For ground tests, a robot arm floats over a surface plate on air pads. This post carries the elbow on one of them, and comes off before flight.

- Datum: the lower face. The upper face is 80 mm above it.
- Above: a flat plate, 152 mm across, with four M5 threads 12 mm deep on a 120 mm circle, at 30° and every 90° on.
- Below: the pad's stem, with a flange of 124 mm, a spigot of 95.96 mm that stands 3 mm up, and holes for four M5 screws on a 110 mm circle, at 75° and every 90° on.
- Load: at most 1.1 kN downward, the whole arm's weight.
- It is used indoors, and one is needed a year.

Under 1.1 kN almost any tube would do: this one carries 0.15 MPa. The two screw circles decide its section instead. With 136 mm outside and 96 inside, the 20 mm wall takes the M5 threads for the stem and the 10 mm counterbores for the upper screws, with 3 mm of metal left outside them above the lower chamfer. That chamfer is 2 mm, which leaves 1 mm of metal at the lower face itself. Through a 4 mm chamfer the counterbores would break out by 1 mm, and leave sharp corners.

The bore is also the stem's pilot, so one cut serves both purposes. The post is turned from 6061-T6 tube, and the holes follow on the mill.

Screws through the full height would have to be 90 mm long. The counterbores run 60 mm up from below and leave 20 mm under the heads, so ordinary M5 x 30 screws reach 10 mm into the plate. They are driven from below before the stem goes on. The upper and lower circles are turned 45° apart, which keeps threads and counterbores clear of each other.

The model, in build123d:

```python
"""Elbow post. z = 0 is the surface plate; the post's lower face, the brief's datum, lies at z = 128."""

import math
from build123d import *

PITCH_FACE_Z = 226  # upper side of the plate that the post is screwed to, above the surface plate
PITCH = {3: 0.5, 4: 0.7, 5: 0.8, 6: 1, 8: 1.25, 10: 1.5, 16: 2}
CLEARANCE = {3: 3.4, 4: 4.5, 5: 5.5, 6: 6.6, 8: 9, 10: 11}
COUNTERBORE = {3: 6.2, 4: 8, 5: 10, 6: 11, 8: 15}
LEAD_IN = 0.5
TOP = (Align.CENTER, Align.CENTER, Align.MAX)
FLIP = Rot(180, 0, 0)


def evenly(count, first=0):
    return [first + 360 * k / count for k in range(count)]


def polar(radius, angle):
    return radius * math.cos(math.radians(angle)), radius * math.sin(math.radians(angle))


def facing_down(points, z):
    return [Pos(x, y, z) * FLIP for x, y in points]


def circle_of(pcd, angles):
    return [polar(pcd / 2, a) for a in angles]


def broken(outline):
    """The corners (diameter, z) of a turned outline; a third number is a corner's chamfer."""
    points = []
    for before, here, after in zip(outline[-1:] + outline[:-1], outline, outline[1:] + outline[:1]):
        if len(here) == 2:
            points.append(here)
            continue
        for other in (before, after):
            share = here[2] / math.hypot((other[0] - here[0]) / 2, other[1] - here[1])
            points.append((here[0] + share * (other[0] - here[0]), here[1] + share * (other[1] - here[1])))
    return points


def half_section(outline):
    with BuildSketch(Plane.XZ) as section:
        with BuildLine():
            Polyline([(d / 2, z) for d, z in broken(outline)], close=True)
        make_face()
    return section.sketch


def drill(places, d, depth):
    with Locations(places):
        Cylinder(d / 2, depth, align=TOP, mode=Mode.SUBTRACT)


def tap(places, m, depth, through=False):
    """Tapped holes; a blind one is drilled 2.5 pitches deeper than its thread."""
    drill(places, m, depth)
    if not through:
        drill(places, round(m - PITCH[m], 1), depth + 2.5 * PITCH[m])


def counterbore(places, m, sunk, depth):
    drill(places, COUNTERBORE[m], sunk)
    drill(places, CLEARANCE[m], depth)


PLATE_T = 18
POST_PCD, POST_ANGLES = 120, evenly(4, 30)
STEM_TOP = 128
STEM_PCD = 110
POST_BORE = 96
ELBOW_POST_D, ELBOW_POST_TOP = 136, PITCH_FACE_Z - PLATE_T
ELBOW_POST_SUNK = ELBOW_POST_TOP - STEM_TOP - 20
ELBOW_POST_OUTLINE = [(POST_BORE, STEM_TOP, LEAD_IN), (ELBOW_POST_D, STEM_TOP, 2), (ELBOW_POST_D, ELBOW_POST_TOP, 1), (POST_BORE, ELBOW_POST_TOP, LEAD_IN)]  # the lower chamfer stays clear of the counterbores
STEM_ANGLES = evenly(4, 75)

with BuildPart() as post:
    revolve(half_section(ELBOW_POST_OUTLINE), Axis.Z)
    counterbore(facing_down(circle_of(POST_PCD, POST_ANGLES), STEM_TOP), 5, ELBOW_POST_SUNK, ELBOW_POST_TOP - STEM_TOP)
    tap(facing_down(circle_of(STEM_PCD, STEM_ANGLES), STEM_TOP), 5, 12)

result = post.part
```
